A small fan cools a drone camera from a bay at its rear, and air must not slip back round the fan from its pressure side to its intake. Seen from the front with the fan's centre as origin, the bay's walls stand at x -17.05 and 23.5 at y -19.3, and lean in from there by up to 0.56 mm at the roof and 0.38 mm at the floor; its roof is at y 34.0. The floor is at y -30.1 as far as x -12.85, then slopes up to -23.6 at x -6.95. Two screw bosses stand on the right from about x 15.5, one above y 25.1 and one below y -16.4; the upper runs on to the wall, the lower ends at about x 20.8, 2.7 mm short of it. The fan is 30 mm square with a 27.6 mm throat, and is clamped to the rear cover by 2.2 mm screws at (-12, 12) and (12, -12), with this part in between. Spray comes in with the air. 4,000 a year.

The pressure of a 30 mm fan is tiny, so a thin flat sheet is enough to part the two sides. I die cut it from 0.5 mm polycarbonate, which water does not soften and which is stiff enough to span from the fan to the walls.

The outline follows the bay's mouth, with the floor's slope and a step round each screw boss, and stays 0.25 mm off the roof, the floor and the bosses' ends. Its sides are straight, so the slit beside them grows to 0.68 mm where the walls stand widest. With the gap beside the lower boss some 95 mm² stays open, where the way round the bare fan is over 1,300 mm², so the sheet stops most of the backflow, not all, and the brief allows none. It must get an edge of soft closed-cell foam, 2 mm thick, glued to its rear face, which stands 1.5 mm out past the sheet and fills the gap beside the lower boss. Only along the lowest stretch of floor is the foam left out, where a slit of about 1 mm² lets spray run off. The sides lean in a little with the walls: the left from x -16.4 at the floor to -16.2 at the roof, the right from x 22.85 above the lower boss to 22.75 under the upper one. Upright, the left edge would clear the wall by only 0.09 mm at the roof, and the right by 0.19 mm just under the upper boss, which is less than die cutting holds, so some sheets would bind and bow there. Leaning, each has 0.29 mm at that place. The model below doesn't have the foam yet.

The round opening is 27 mm, just under the fan's throat, so the sheet covers the whole frame. Two 2.3 mm holes take the fan's own screws, which clamp the sheet, so it needs no fastening of its own.

The model, in CadQuery:

```python
"""Fan baffle, drawn as seen from the front: x to the right, y up. The fan's centre lies at FAN_AT, not at the origin."""

import cadquery as cq

WALL = 1.2
M2_CLEAR = 2.2
HEAD_RIGHT = 54
HEAD_BOTTOM = -39
STEP_W = 5.9
RELIEF_Z = -32.5
RELIEF_X = 17
FIN_ROOT = 27.5
BAY_X = 11
REAR_SCREWS = ((-37.5, 26), (47.5, 20), (-36.5, -31.5), (47.5, -26.5))
FAN_AT = (29.25, -7.7)
FAN_S = 30
FAN_P = 24
BAFFLE_T, BAFFLE_PLAY = 0.5, 0.25  # shuts the bay's mouth round the fan but for a slit, so that little air finds its way back
FAN_SCREWS = [(FAN_AT[0] + s * FAN_P / 2, FAN_AT[1] - s * FAN_P / 2) for s in (-1, 1)]

INNER_RIGHT = HEAD_RIGHT - WALL - 0.05
BAFFLE_STEP, BAFFLE_TOP = REAR_SCREWS[3][0] - 3, FIN_ROOT - WALL  # it goes round the bosses of the two screws on the right, and its sides lean in with the walls
BAFFLE_OUTLINE = [
    (BAY_X + WALL + 0.4, HEAD_BOTTOM + WALL),
    (RELIEF_X - 0.6, HEAD_BOTTOM + WALL),
    (RELIEF_X + STEP_W - 0.6, RELIEF_Z + WALL),
    (BAFFLE_STEP, RELIEF_Z + WALL),
    (BAFFLE_STEP, REAR_SCREWS[3][1] + 2.4),
    (INNER_RIGHT - 0.4, REAR_SCREWS[3][1] + 2.4),
    (INNER_RIGHT - 0.5, REAR_SCREWS[1][1] - 2.6),
    (BAFFLE_STEP, REAR_SCREWS[1][1] - 2.6),
    (BAFFLE_STEP, BAFFLE_TOP),
    (BAY_X + WALL + 0.6, BAFFLE_TOP),
]
BAFFLE_HOLES = ((FAN_S - 3, [FAN_AT]), (M2_CLEAR + 0.1, FAN_SCREWS))

baffle = (
    cq.Workplane("XY")
    .polyline(BAFFLE_OUTLINE)
    .close()
    .offset2D(-BAFFLE_PLAY, "intersection")
    .extrude(BAFFLE_T)
)
for d, centres in BAFFLE_HOLES:
    baffle = baffle.cut(cq.Workplane("XY").pushPoints(centres).circle(d / 2).extrude(BAFFLE_T))

result = baffle
```
